Every one of 10,000 adapters a year must show its rating, 5 V and 0.5 A, and its serial number on its underside for as long as it is in use. The place for this is a flat recess in ABS, 51 x 31 mm, 0.2 mm deep, with 2.5 mm corner radii, centred on the underside; the unit slides across benches, is carried in tool bags and is wiped clean, in rooms at 0 to 40 °C.

Sliding and wiping attack a label at its edge, so the edge has to stay below the surface. I use 0.1 mm adhesive polyester, which lies 0.1 mm under the rim of the 0.2 mm recess. PET takes fine print, and it resists wiping better than paper.

The label is 50 x 30 mm, which leaves 0.5 mm all round. A label placed by hand then does not ride up on the recess wall. The corners have a 2 mm radius, concentric with those of the recess, because a square corner lifts first. A steel-rule die cuts this plain outline from strip.

The model, in OpenSCAD:

```openscad
// Rating label.

$fn = 96;

LABEL_L = 50;
LABEL_W = 30;
LABEL_R = 2;
LABEL_T = 0.1;

linear_extrude(LABEL_T)
    offset(r = LABEL_R)
        square([LABEL_L - 2 * LABEL_R, LABEL_W - 2 * LABEL_R], center = true);
```
